Each end of a sloping strut on a classroom robot hinges on a small clip. The part to design sits on the strut's end and offers the clip a bar to snap round.
- Datum: the face against the strut, on its centre line.
- The strut is 12.2 x 12.5 mm. Its stud enters at the datum: eight-sided root 5.85 mm across flats, neck 4.0 mm, head 5.5 mm ending 7.9 mm deep.
- Hinge axis: 25.5 mm from the datum, square to the strut.
- The clip is 8.6 mm wide and grips a 3.4 mm bar. It reaches 3.7 mm from the axis. Its base plate, 12.2 mm square, lies 4.9 mm to one side of the axis, parallel to the strut at one end and 25 degrees off at the other.
- Load: 6 N along the strut, when the robot is lifted by its controller. The hinge turns only while it is being built.
- Snapped together by pupils, indoors.
- Quantity: 80,000 a year.

A bar held at both ends suits the clip better than a stub: at 6 N over a 9.0 mm span it bends by only 6 x 9 / 4 = 13.5 N mm, or 3.5 MPa in a 3.4 mm bar. So the part is a fork, moulded in one piece with its bar.

The ears are 1.6 mm thick and 9.0 mm apart, which leaves the 8.6 mm clip 0.2 mm on each side. They taper from 8.6 mm high at the root to a 3.3 mm radius round the bar, and so clear the clip's plate by 0.9 mm or more. A 1.2 mm radius blends them into the body.

The body ends 17 mm from the datum. It holds an end socket for the strut's stud and a small pocket behind it, which keeps the walls round it at 1.1 mm. In the half away from the pocket's opening, the socket's flanks are 2.3 to 3.5 mm thick, so they cool last and may show sink marks. ABS gives the socket its spring. The mould parts through the bar, and one side core forms the socket.

The part in FreeCAD (millimetres):

```python
"""Hinge fork. An end socket at x = 0, and two ears that carry a bar at x = FORK."""

import math

import FreeCAD as App
import Part
from FreeCAD import Vector

PITCH = 12.5
HALF = PITCH / 2
WIDTH = 12.2
WALL = 1.1
FLOOR = 1.1
DRAFT = 0.5
SLOPE = math.tan(math.radians(DRAFT))
INSIDE = WIDTH - 2 * WALL
TUBE = 8.2
MOUTH = 5.7
THROAT, END_THROAT, LAND, THROAT_ANGLE = 5.1, 5.2, 1.0, 20
SLIT = 1.0
SIDE_WINDOW, SIDE_ENTRY, CHAMBER = 7.2, 5.4, 6.4
HEAD = 5.5
HEAD_ANGLE = 30
TIGHT = 0.04  # on the diameter
THROAT_RUN, HEAD_RUN = (1 / math.tan(math.radians(angle)) for angle in (THROAT_ANGLE, HEAD_ANGLE))
SHOULDER = HALF + (LAND + (HEAD - THROAT - TIGHT) * THROAT_RUN) / 2
CATCH = SHOULDER - (HEAD - END_THROAT - TIGHT) / 2 * HEAD_RUN
ROOT = 0.3
RAMP_ANGLE, RAMP_HEEL, RAMP_ARM = 40, 6.2, 13.0
FORK_BODY, EAR, EAR_ROOT, EAR_TIP = 17.0, 1.6, 8.6, 3.3
BAR = 3.4
EAR_BLEND = 1.2
REAR_X = 15
BRACE_CELL = 6.5


def polar(length, angle):
    return Vector(length * math.cos(math.radians(angle)), length * math.sin(math.radians(angle)), 0)


RAMP_START = Vector(HALF + RAMP_HEEL, 0, 0) + polar(RAMP_ARM, RAMP_ANGLE)
BRACE_TOP, BRACE_FOOT = RAMP_START + polar(BRACE_CELL * PITCH, RAMP_ANGLE), Vector(REAR_X * PITCH, PITCH, 0)
FORK = ((BRACE_FOOT - BRACE_TOP).Length - 5 * PITCH) / 2


def flat(points):
    return Part.Face(Part.makePolygon(points + points[:1]))


def flat_sided(*sections):
    """A solid with flat sides through sections that have equally many corners."""
    faces = [flat(sections[0][::-1]), flat(sections[-1])]
    for low, high in zip(sections, sections[1:]):
        for i in range(len(low)):
            faces.append(flat([low[i - 1], low[i], high[i], high[i - 1]]))
    return Part.makeSolid(Part.makeShell(faces))


def rectangle(start, end, width, z, inset=0.0):
    x0, x1, y = start + inset, end - inset, width / 2 - inset
    return [Vector(x0, -y, z), Vector(x1, -y, z), Vector(x1, y, z), Vector(x0, y, z)]


def pocket(start, end, depth):
    """A drafted pocket, from the open face down."""
    return flat_sided(
        rectangle(start, end, INSIDE, HALF - depth, depth * SLOPE),
        rectangle(start, end, INSIDE, HALF),
    )


def octagon(flats, x):
    radius = flats / 2 / math.cos(math.radians(22.5))
    corners = [polar(radius, 22.5 + 45 * i) for i in range(8)]
    return [Vector(x, p.y, p.x) for p in corners]


def throat_outline(throat, x):
    """The mouth's outline, narrowed only where the tube springs: across the slit."""
    corner = MOUTH / math.sqrt(2)
    long, wide = MOUTH / 2, throat / 2
    half = [(long, corner - long), (corner - wide, wide), (wide - corner, wide), (-long, corner - long)]
    return [Vector(x, y, z) for z, y in half] + [Vector(x, -y, -z) for z, y in half]


def socket_bore():
    """The mouth of the end socket, from the catch out to the face."""
    ramp_top = (LAND + (MOUTH - END_THROAT) * THROAT_RUN) / 2
    return flat_sided(
        throat_outline(END_THROAT, CATCH),
        throat_outline(END_THROAT, HALF - LAND / 2),
        octagon(MOUTH, HALF - ramp_top),
        octagon(MOUTH + 2 * (HALF + ROOT) * SLOPE, -ROOT),
    )


def gap(width, side, start=0.0):
    """Section of a drafted slot from start to the open face (side 1) or the smooth face (side -1)."""
    inner, outer = width / 2 + 0.1 * start / HALF, width / 2 + 0.1
    corners = [(-inner, start), (inner, start), (outer, HALF), (-outer, HALF)]
    return flat([Vector(0, side * y, side * z) for y, z in corners])


def along_x(outline, start, end):
    return outline.translated(Vector(start, 0, 0)).extrude(Vector(end - start, 0, 0))


def end_socket(back):
    """All that is hollow in an end cell, from its face at x = 0 to its back wall: a trough whose two halves spring apart."""
    tube = Part.makeCylinder(TUBE / 2, back).rotated(Vector(0, 0, 0), Vector(0, 1, 0), 90)
    core = pocket(WALL, back, HALF).cut(tube)
    core = core.fuse(socket_bore())
    # the chamber for the head, open to the smooth face
    window_end = back - PITCH * SLOPE
    radius = CHAMBER / 2
    left, right = Vector(0, -radius, 0), Vector(0, radius, 0)
    dome = Part.Face(Part.Wire([
        Part.Arc(right, Vector(0, 0, radius), left).toShape(),
        Part.LineSegment(left, right).toShape(),
    ]))
    chamber = [dome, gap(CHAMBER, -1), gap(SIDE_WINDOW, -1, WALL)]
    core = core.multiFuse([along_x(outline, CATCH, window_end) for outline in chamber])
    for top, reach in ((CHAMBER / 2 + 0.1, CHAMBER / 2 + 0.1), (0, TUBE / 2)):
        wedge = flat([
            Vector(window_end, -reach, -HALF),
            Vector(window_end, -reach, top),
            Vector(window_end - 2 * SLOPE * (HALF + top), -reach, top),
        ])
        core = core.cut(wedge.extrude(Vector(0, 2 * reach, 0)))
    # the slit, and the way in from the side past two lips
    land = HALF - LAND / 2
    gaps = [
        (gap(SLIT, 1), -ROOT, window_end - 2 * PITCH * SLOPE),
        (gap(SIDE_WINDOW, -1, MOUTH / 2), -ROOT, CATCH),
        (gap(SIDE_ENTRY, -1), -ROOT, land - 1.5 * WALL),
        (gap(END_THROAT, -1), -ROOT, CATCH),
    ]
    return core.multiFuse([along_x(outline, start, end) for outline, start, end in gaps])


def ear_gap(z, grow=0.0):
    """Outline of the space between the ears, with its blends at the body."""
    x, y = FORK_BODY - grow, WIDTH / 2 - EAR + grow
    cx, cy = FORK_BODY + EAR_BLEND, WIDTH / 2 - EAR - EAR_BLEND
    end = FORK_BODY + FORK
    diagonal = (EAR_BLEND + grow) / math.sqrt(2)
    a, b, c = Vector(end, -y, z), Vector(cx, -y, z), Vector(x, -cy, z)
    d, e, f = Vector(x, cy, z), Vector(cx, y, z), Vector(end, y, z)
    return Part.Wire([
        Part.LineSegment(a, b).toShape(),
        Part.Arc(b, Vector(cx - diagonal, -cy - diagonal, z), c).toShape(),
        Part.LineSegment(c, d).toShape(),
        Part.Arc(d, Vector(cx - diagonal, cy + diagonal, z), e).toShape(),
        Part.LineSegment(e, f).toShape(),
        Part.LineSegment(f, a).toShape(),
    ])


# the body is widest at the parting, z = 0
inset = HALF * SLOPE
length = FORK + EAR_TIP + 1
part = flat_sided(
    rectangle(0, length, WIDTH, -HALF, inset),
    rectangle(0, length, WIDTH, 0),
    rectangle(0, length, WIDTH, HALF, inset),
)
part = part.cut(Part.makeLoft([ear_gap(-HALF, inset), ear_gap(0), ear_gap(HALF, inset)], True, True))

# side view: the full body, then the tapered ears with round tips
root_low, root_high = Vector(FORK_BODY, -PITCH, -EAR_ROOT / 2), Vector(FORK_BODY, -PITCH, EAR_ROOT / 2)
tip_low, tip_high = Vector(FORK, -PITCH, -EAR_TIP), Vector(FORK, -PITCH, EAR_TIP)
ears = Part.Face(Part.Wire([
    Part.LineSegment(root_low, tip_low).toShape(),
    Part.Arc(tip_low, Vector(FORK + EAR_TIP, -PITCH, 0), tip_high).toShape(),
    Part.LineSegment(tip_high, root_high).toShape(),
    Part.LineSegment(root_high, root_low).toShape(),
])).extrude(Vector(0, 2 * PITCH, 0))
block = Part.makeBox(FORK_BODY + 0.2 + 1, 2 * PITCH, 2 * PITCH, Vector(-1, -PITCH, -PITCH))
part = part.common(block.fuse(ears)).removeSplitter()

part = part.cut(end_socket(PITCH - WALL / 2))
part = part.cut(pocket(PITCH + WALL / 2, FORK_BODY - WALL, PITCH - FLOOR))

bar_length = WIDTH - EAR
bar = Part.makeCylinder(BAR / 2, bar_length, Vector(FORK, -bar_length / 2, 0), Vector(0, 1, 0))
result = part.fuse(bar).removeSplitter()
Part.show(result)
```
